Bond the painted steel face of a server cover to the server's ear whenever the cover is closed. Datum: x right from the cover's middle, z up from mid-height, y back from the face.

A plastic boss at x = 212.7, z = 0 ends at y = 22 and takes a 2.9 mm screw with a 5.5 mm head. A wall stands at x = 217.4. The face's inner side, bare near z = -17, slopes back 15° toward the right and lies at y = 7.5 at the boss's x. The ear's bare steel is at y = 29, usable from z = 14.5 upward to 18.

Contact at the ear should be about 5 N, which also stops rattle, and the ear arrives with a wiping swing. Thousands of closings, room air. 40,000 a year.

One strip can touch both surfaces if it is screwed down in the middle and has a leg each way. I stamp it from 301 stainless spring steel, 0.25 mm thick and 8 mm wide, which stays bright without plating.

The rear leg rises at 40 degrees to a crest at y = 30.6, so the ear presses it in by 1.6 mm. I estimate 4 N, a little under the 5 N asked, to be tested. The crest lies 12.8 mm beyond the screw head's edge, so the root carries 51 N mm, or about 610 MPa. That suits hard-rolled 301 but not ordinary sheet. Behind the crest a lip turns back, so the ear slides over a bend and not a cut edge.

The front leg runs down to the bare patch and narrows to 2 mm at its tip, which concentrates the contact. Bent to 50 degrees, it would touch the patch without pressing on it. I therefore bend it to 58 degrees at the same length. The free tip then stands 1.5 mm further forward, and the face presses it back, and 2 mm down, to the patch with an estimated 2 to 2.5 N. The model shows the strip free. The strip's edge stands 0.7 mm from the wall, which keeps it from turning with the screw.

The model, in FreeCAD:

```python
"""Earth spring. Screwed on beside a wall, which keeps it from turning.

x = 0 is the screw's axis, 212.7 right of the cover's middle; y and z are the cover's own.
"""

import FreeCAD as App
import Part
from FreeCAD import Vector
from math import cos, radians, sin, tan

SHEET = 0.8
PITCH = 7
COLUMN = PITCH * cos(radians(30))
KNEE_COLUMN = 31
KNEE, WING = KNEE_COLUMN * COLUMN, 15  # where the face starts to slope back, and by how many degrees
REAR = 24  # rear edge of the cover's rim
WALL = 2
COVER_Y = REAR - WALL
SCREW_HOLE = 3.2
EAR_Y = 29
RACK_X = 225
BARB = 4
HOOK_T = 3
TOE_X = RACK_X - 0.5 - BARB
HOOK_X = TOE_X - HOOK_T
EARTH_T, EARTH_W, EARTH_TIP, EARTH_R, EARTH_BASE, EARTH_TAPER, EARTH_LIP = 0.25, 8, 2, 1.5, 5, 7, 2.5
EARTH_X, EARTH_CREST = HOOK_X - 0.8 - EARTH_W / 2, EAR_Y + 1.8
EARTH_SLOPES = (50, 40, 30)  # of the front leg when the face presses on it, the rear leg and its lip
EARTH_FREE = 58  # the front leg's slope as bent, which gives it preload


def earth_line():
    """The corners (y, z) of the free earth spring's middle line, from the front leg's tip to the lip behind the crest."""
    front, rear, lip = (radians(slope) for slope in EARTH_SLOPES)
    free = radians(EARTH_FREE)
    base = COVER_Y + EARTH_T / 2
    tip = (EARTH_X + EARTH_TIP / 2 - KNEE) * tan(radians(WING)) + SHEET / cos(radians(WING)) + EARTH_T / 2 * cos(front)
    length = (base - tip) / sin(front)  # reaches the face at the pressed slope
    crest = EARTH_BASE + (EARTH_CREST - base) / tan(rear)
    return [(base - length * sin(free), -EARTH_BASE - length * cos(free)), (base, -EARTH_BASE), (base, EARTH_BASE), (EARTH_CREST, crest),
            (EARTH_CREST - EARTH_LIP * sin(lip), crest + EARTH_LIP * cos(lip))]


def draw_side(line):
    """Draws the sheet's right side along the line, with rounded bends, and then its end."""
    points = [Vector(-EARTH_W / 2, y, z) for y, z in line]
    legs = [(b - a).normalize() for a, b in zip(points, points[1:])]
    sides = [Vector(0, leg.z, -leg.y) * (EARTH_T / 2) for leg in legs]
    edges = []
    start = points[0] + sides[0]
    for i, corner in enumerate(points[1:-1]):
        half = legs[i].getAngle(legs[i + 1]) / 2
        radius = EARTH_R + EARTH_T / 2
        setback = radius * tan(half)
        a = corner - legs[i] * setback + sides[i]
        b = corner + legs[i + 1] * setback + sides[i + 1]
        inward = (legs[i + 1] - legs[i]).normalize()
        centre = corner + inward * (radius / cos(half))
        middle = centre - inward * (a - centre).Length
        edges += [Part.makeLine(start, a), Part.Arc(a, middle, b).toShape()]
        start = b
    a, b = points[-1] + sides[-1], points[-1] - sides[-1]
    return edges + [Part.makeLine(start, a), Part.makeLine(a, b)]


line = earth_line()
profile = Part.Wire(draw_side(line) + draw_side(line[::-1]))
spring = Part.Face(profile).extrude(Vector(EARTH_W, 0, 0))

# the front leg narrows to its tip
end = line[0][1] - EARTH_T / 2
corners = [(EARTH_TIP / 2, end), (EARTH_W, end), (EARTH_W, -EARTH_TAPER), (EARTH_W / 2, -EARTH_TAPER), (EARTH_TIP / 2, end)]
taper = Part.Face(Part.makePolygon([Vector(x, 0, z) for x, z in corners])).extrude(Vector(0, REAR, 0))
screw_hole = Part.makeCylinder(SCREW_HOLE / 2, REAR, Vector(0, 0, 0), Vector(0, 1, 0))

result = spring.cut(taper).cut(taper.mirror(Vector(0, 0, 0), Vector(1, 0, 0))).cut(screw_hole)
Part.show(result)
```
